Grape must enters a turning press drum through a socket that stands still. At 1.5 bar, the must pushes this socket outward over its 150 mm seal with 2.65 kN. Two ties, level with the drum's axis and 133 mm from it, hold the socket's bracket to the bearing housing. Each tie needs a distance piece.

- From the bearing cover's outer face to the bracket's inner face: 52 mm.
- Bracket (6 mm stainless 304) and cover both have 11 mm holes. The housing behind has M10 threads.
- The tie's bolt must also clamp the bearing cover.
- The socket's flange, 124 mm in radius, lies beside the tie. The cover's flat face ends at 145 mm radius.
- Bracket and distance pieces should go on as one unit.
- Must, wash water and caustic reach it.
- 40 a year.

The bolt takes the pull of 2,650 / 2 = 1.33 kN, and the spacer takes the push that lets the bolt be tightened. Without it, the bolt would bend the 6 mm bracket inward and leave the bearing cover loose at that point.

A plain tube does this: 16 mm outside, 11 mm bore and 52 mm long, sawn from stainless 304. Its section is π/4 × (16² − 11²) = 106 mm², against 58 mm² in an M10 thread. However hard the bolt is tightened, the tube is stressed to little more than half as much.

The outside can't grow much. At 133 mm from the axis, a radius of 8 mm leaves 1 mm to the socket's flange.

Each spacer is welded to the bracket over its hole, so nobody has to hold loose tubes while the long bolts go in. Two short welds do, one above the tube and one below. The side toward the drum's axis stays bare: the socket's flange seats on the same face of the bracket, and a bead wider than 1 mm there would foul it.

CAD program (build123d, mm):

```python
"""Inlet spacer. Two of them stand between the bearing cover and the bracket, level with the axis. The bolts through them take the 2650 N with which the must pushes the socket off."""

from functools import cache
from math import acos, sin, tan
from build123d import *

BEARING_X = 2420
HOUSING_FRONT = 62
COVER_T = 18
INLET_FLANGE_X = 2552
INLET_SPACER_D = 16
INLET_SPACER_T = 2.5


def rounded_edges(points, closed):
    """Lines through (u, v) or (u, v, corner radius)."""
    corners, runs = [Vector(p[0], p[1]) for p in points], []
    for k, (point, here) in enumerate(zip(points, corners)):
        if len(point) < 3:
            runs.append([here])
            continue
        back, on = (corners[k - 1] - here).normalized(), (corners[(k + 1) % len(points)] - here).normalized()
        half, r = acos(back.dot(on)) / 2, point[2]
        runs.append([here + back * (r / tan(half)), here + (back + on).normalized() * (r / sin(half) - r), here + on * (r / tan(half))])
    edges = []
    for run, following in zip(runs, runs[1:] + runs[:closed]):
        if len(run) == 3:
            edges.append(Edge.make_three_point_arc(*run))
        if (following[0] - run[-1]).length > 1e-6:
            edges.append(Edge.make_line(run[-1], following[0]))
    return edges


def outline(points, plane=Plane.XY):
    """A sketch from corner points, each with a radius if it has one."""
    if sum(a[0] * b[1] - a[1] * b[0] for a, b in zip(points, points[1:] + points[:1])) < 0:
        points = points[::-1]
    return plane * Face(Wire(rounded_edges(points, True)))


def turn(profile, mode=Mode.ADD):
    """A round body about z from (radius, z) points."""
    revolve(outline(profile, Plane.XZ), Axis.Z, mode=mode)


@cache
def make_ring(outside, bore, length):
    """Any plain tube, washer or sleeve, from z = 0."""
    with BuildPart() as part:
        turn([(bore / 2, 0), (outside / 2, 0), (outside / 2, length), (bore / 2, length)])
    return part.part


result = make_ring(INLET_SPACER_D, INLET_SPACER_D - 2 * INLET_SPACER_T, INLET_FLANGE_X - BEARING_X - HOUSING_FRONT - COVER_T)
```
